- Job: the main working face of a welding table. Frames up to 1.3 m square are clamped on it.
- Tools: bolts need 28.00 to 28.05 mm holes at 100 mm pitch, 12 mm of grip and a 2 mm x 45° seat on the back.
- Below, measured from the plate's centre: 6 mm ribs centred at -425, -25 and 425 mm both ways, and 12 mm side walls flush with the edges. All are welded on from underneath.
- Tables join end to end, and the 100 mm pitch must carry on across that joint.
- Load: 20 kN spread. Flat within 0.3 mm, holes within 0.3 mm of true position.
- Welders lay parts out by eye. Return current passes through the face.
- Stock sheet is 3000 x 1500 mm.
- Floor space: 1.7 m square.
- 400 a year.

The bolts fix the thickness at 12 mm. Stops must stand outside a 1.3 m frame, so there are 15 rows each way, 1400 mm between the outer ones. The 1500 mm length leaves 50 mm beyond the end holes, which keeps the pitch across a joint. The width stops at 1480 mm because the blank, with 3 mm to mill off each edge, must fit across a 1500 mm sheet.

S355 plate is laser cut at 15 mm with pilot holes. Welding pulls it out of flat, so the face, edges and all 225 bores are milled afterwards. Both ends of each bore get the 2 mm chamfer; the inner one is the bolt's seat.

V-grooves 1 mm wide and 0.5 mm deep run halfway between the rows as layout lines, where they miss every hole. The rim has a 1 mm chamfer for hands. The steel is left bare and oiled, since paint would block the current.

The part in CadQuery (millimetres):

```python
"""Top plate."""

import cadquery as cq

LENGTH = 1500
WIDTH = 1480
PLATE = 12  # top and walls as faced; one quick bolt grips in all five faces
BORE, PITCH, ROWS = 28, 100, 15  # weld table system 28, light series: its bolts are made for 12 mm plate
BORE_CHAMFER = 2  # the inner one seats a quick bolt's balls
RIM_CHAMFER = 1  # on edges that a hand meets
LINE_DEPTH = 0.5  # engraved grid, its depth
GRID = [(i - (ROWS - 1) / 2) * PITCH for i in range(ROWS)]
LINES = [at + PITCH / 2 for at in GRID[:-1]]
TOP_ROWS = [[(x, y) for x in GRID] for y in GRID]


def bored_plate(length, width, rows):
    return (
        cq.Workplane("XY")
        .rect(length, width)
        .pushPoints([at for row in rows for at in row])
        .circle(BORE / 2)
        .extrude(PLATE)
        .edges("%CIRCLE")
        .chamfer(BORE_CHAMFER)
    )


def vee(at, depth):
    """Section of a 90 degree cut into the top face."""
    return [(at - 2 * depth, PLATE + depth), (at, PLATE - depth), (at + 2 * depth, PLATE + depth)]


top = bored_plate(LENGTH, WIDTH, TOP_ROWS)
top = top.faces(">Z").edges("%LINE").chamfer(RIM_CHAMFER)
for plane in ("XZ", "YZ"):
    grooves = cq.Workplane(plane)
    for at in LINES:
        grooves = grooves.polyline(vee(at, LINE_DEPTH)).close()
    top = top.cut(grooves.extrude(LENGTH / 2, both=True))

result = top
```
